At a conveyor's drive end, 20 a year, this part bolts to the beam's front side and holds the front 32 x 9 mm ball bearing of the pulley shaft, which sits 2.5 to 11.5 mm out from that side, must float 0.5 mm each way and bears 210 N. From the shaft's axis, with distances back along the beam, the beam has 6 mm dowels at 48 and 144 and M6 threads at 80 and 112, all 19.55 mm below, and its underside is 64.55 below. An encoder needs two M3 screws 32 back and 12 above and below, 15 mm out from the beam; a cell guide lies 28 above with M5 screws at 50 and 120, and a nose cover stands 30 mm ahead with M4 screws at axis height and 48 below; these four screws lie 7.5 mm out from the beam.

Bearing and dowels must agree, so one plate carries both and their seats are milled in one set-up. 6061 plate, 15 mm thick, reaches the encoder's plane and leaves room for threads in its edges. The outline of 190 x 92.55 mm follows guide, cover and beam. It is anodised black.

The bearing seat is 32 mm across, to H7 after anodising, and 13 mm deep from outside. A 2 mm shoulder with a 27 mm bore remains, and the bearing stands 0.5 mm off it. The outer ring can slide, so heat or tolerance puts no thrust on it. At 210 N its seat carries 0.7 MPa.

One dowel enters a 6.02 mm hole; the other a slot 10 x 6.04 mm along the beam, which fixes the angle without fighting the pitch. Two 6.6 mm holes take the M6 screws. Threads for guide and cover are tapped in the edges in a jig.

The part in build123d (millimetres):

```python
"""Front drive plate.

The origin is on the shaft's axis, in the middle of the 90 mm wide beam, whose front side is at y = -45. x points ahead, so that distances back along the beam are negative, and z points up.
"""

from math import cos, radians, sin
from build123d import *

PX, NX, PY, NY, PZ, NZ = (Vector(v) for v in ((1, 0, 0), (-1, 0, 0), (0, 1, 0), (0, -1, 0), (0, 0, 1), (0, 0, -1)))
UPRIGHT = (Align.CENTER, Align.CENTER, Align.MIN)
PITCH = {2.5: 0.45, 3: 0.5, 4: 0.7, 5: 0.8, 6: 1, 8: 1.25, 10: 1.5, 16: 2}  # ISO 261
CLEAR = {2.5: 2.9, 3: 3.4, 4: 4.5, 5: 5.5, 6: 6.6, 8: 9, 10: 11}  # ISO 273, medium
BELT_Z = 798
BEAM = 90
BEAM_Z, BEAM_FOOT = BELT_Z - BEAM / 2, BELT_Z - BEAM
BELT_BACK = 2
PULLEY_D = 46.9
PULLEY_Z = BELT_Z - BELT_BACK - PULLEY_D / 2
END_T, END_NOSE, END_TAIL, END_TOP, END_R = 15, 30, 160, 28, 6
END_Y = BEAM / 2 + END_T
END_SCREW_X, END_DOWEL_X, TENSION_TRAVEL = (80, 112), (48, 144), 16  # the dowels keep a shaft's two bearings in line
BEARING_D = 32
BEARING_SHOULDER = 3
SHOULDER_D = 27
BEARING_FLOAT = 0.5  # the front bearings are free by so much each way
SHAFT_PLAY = 0.02
GEAR_PCD = 52
MOTOR_PCD = 70
GEAR_HOLES, MOTOR_HOLES = ([(pcd / 2 * cos(radians(a)), pcd / 2 * sin(radians(a))) for a in range(45, 360, 90)] for pcd in (GEAR_PCD, MOTOR_PCD))
ENCODER_LUGS = [(-32, -12), (-32, 12)]
GUIDE_SCREW_X = (50, 120)
NIP_SCREW_Z = (0, -48)
PILOT_D = 6
PILOT_SLOT = 10
PILOT_SLOT_W = PILOT_D + 2 * SHAFT_PLAY


def seat(point, up, across=None):
    """The place of a piece whose own z points along up."""
    return Plane(point, x_dir=across, z_dir=up).location


def boss(points, way, d, length, mode=Mode.ADD):
    with Locations(*(seat(p, way) for p in points)):
        Cylinder(d / 2, length, align=UPRIGHT, mode=mode)


def drill(points, way, d, depth):
    boss(points, way, d, depth, Mode.SUBTRACT)


def tap(points, way, d, depth):
    """Blind tapped holes; the tap drill goes two pitches further."""
    drill(points, way, d, depth)
    drill(points, way, round(d - PITCH[d] + 0.001, 1), depth + 2 * PITCH[d])


def slab(plane, size, amount, radius=0, at=(0, 0), mode=Mode.ADD):
    """A rectangle with round corners, extruded along the plane's normal."""
    with BuildSketch(plane) as outline:
        with Locations(at):
            RectangleRounded(*size, radius) if radius else Rectangle(*size)
    extrude(outline.sketch, amount, dir=plane.z_dir, mode=mode)


def slots(plane, points, travel, angle, amount, width=CLEAR[6]):
    """Straight slots whose ends stop an M6 screw after that travel."""
    with BuildSketch(plane) as outline:
        with Locations(*points):
            SlotOverall(travel + 6, width, rotation=angle)
    extrude(outline.sketch, amount, dir=plane.z_dir, mode=Mode.SUBTRACT)


end = 1
side = -1

outer, inward, foot, row = side * END_Y, side * NY, BEAM_FOOT - PULLEY_Z, BEAM_Z - PULLEY_Z
inner = Plane.XZ.offset(-side * BEAM / 2)
with BuildPart() as plate:
    slab(inner, (END_NOSE + END_TAIL, END_TOP - foot), -side * END_T, END_R, (end * (END_NOSE - END_TAIL) / 2, (END_TOP + foot) / 2))
    drill([(0, outer, 0)], inward, SHOULDER_D, END_T)
    drill([(0, outer, 0)], inward, BEARING_D, END_T - BEARING_SHOULDER + 2 * BEARING_FLOAT * (side < 0))
    with Locations(seat((0, outer, 0), inward)):
        Cone(BEARING_D / 2 + 0.5, BEARING_D / 2, 0.5, align=UPRIGHT, mode=Mode.SUBTRACT)
    tap([(end * END_NOSE, side * (END_Y - END_T / 2), z) for z in NIP_SCREW_Z], end * NX, 4, 10)
    if end > 0:
        drill([(-x, outer, row) for x in END_SCREW_X], inward, CLEAR[6], END_T)
        drill([(-END_DOWEL_X[0], outer, row)], inward, PILOT_D + SHAFT_PLAY, END_T)
        slots(inner, [(-END_DOWEL_X[1], row)], PILOT_SLOT - PILOT_D, 0, -side * END_T, PILOT_SLOT_W)
    else:
        slots(inner, [(x, row) for x in END_SCREW_X], TENSION_TRAVEL, 0, -side * END_T)
        slots(inner, [(x, row) for x in END_DOWEL_X], TENSION_TRAVEL, 0, -side * END_T, PILOT_SLOT_W)
    tap([(-end * x, side * (END_Y - END_T / 2), END_TOP) for x in GUIDE_SCREW_X], NZ, 5, 12)
    if side > 0 or end < 0:
        drill([(x, outer, z) for x, z in GEAR_HOLES], inward, CLEAR[5] if end > 0 else 5, END_T)
    else:
        tap([(x, outer, z) for x, z in ENCODER_LUGS], inward, 3, 7)

result = plate.part
```
